Two thin cables leave plugs on the tail of a motor inside a robot's forearm. They need a support, so that shaking doesn't work on the plugs.

Take the point midway between the two M3 threads as datum; the threads are 16 mm apart along y in the motor's flat tail face. Their button heads are Ø5.7. The plugs stand at x = −15.5, y = −24.5 and +23, and end 6 mm above the face. From there the cables, Ø3.2 and Ø3.3, must come together and run on straight away from the face. They may not be bent tighter than three times their diameter. Cable ties 4.8 mm wide are at hand.

The space is closed and dry, but the arm moves all day. No edge may chafe a cable. 400 a year.

A foot and an upright tongue at right angles: one laser-cut blank with one bend. Stainless sheet of 1.5 mm needs no coating that could flake onto the cables, and tumbling rounds its edges.

The tongue stands 7 mm beside the screws, so their heads clear the bend. It is 50 mm high, and the ties go on near the top, 38 and 44.5 mm up. That leaves the cables some 30 mm of height to swing in from the plugs, at a radius of about 15 mm; three diameters would be 10 mm.

The tongue is 16 mm wide, which lets both cables lie side by side. At its top it widens to 20 mm, and these ears keep the ties from slipping off. The foot is 24 mm wide, with two 3.4 mm holes. The bend's inner radius equals the sheet's thickness.

The model, in OpenSCAD:

```openscad
// An upright tongue on the motor's tail, to which its two cables are tied; the bend has a radius of one thickness.

$fn = 96;

clear_3 = 3.4;
sheet = 1.5;
foot = 9;
screws = 16;
wide = 24;
bend = 5.5;  // the bend starts at this x from the two screws
tongue = 16;
ear = 2;
lead_tongue = 50;

t = sheet;
web = bend + t;
eps = 0.01;

function arc(centre, r, from, to, steps = 24) =
    [for (i = [0:steps])
        let (a = from + (to - from) * i / steps)
        centre + r * [cos(a), sin(a)]];

module rounded_rectangle(size, r) {
    offset(r = r)
        square([size[0] - 2 * r, size[1] - 2 * r], center = true);
}

module side() {
    polygon(concat(
        [[0, 0]],
        arc([bend, 2 * t], 2 * t, -90, 0),
        [[web + t, lead_tongue - 1], [web, lead_tongue - 1]],
        arc([bend, 2 * t], t, 0, -90),
        [[0, t]]
    ));
}

module lead_bracket() {
    difference() {
        union() {
            rotate([90, 0, 0])
                linear_extrude(tongue, center = true)
                    side();
            linear_extrude(t)
                rounded_rectangle([foot, wide], 2);
            translate([web, 0, lead_tongue - ear / 2])
                rotate([90, 0, 90])
                    linear_extrude(t)
                        rounded_rectangle([tongue + 2 * ear, ear], 0.8);
        }
        for (side = [1, -1])
            translate([0, side * screws / 2, -eps])
                cylinder(d = clear_3, h = t + 2 * eps);
    }
}

lead_bracket();
```
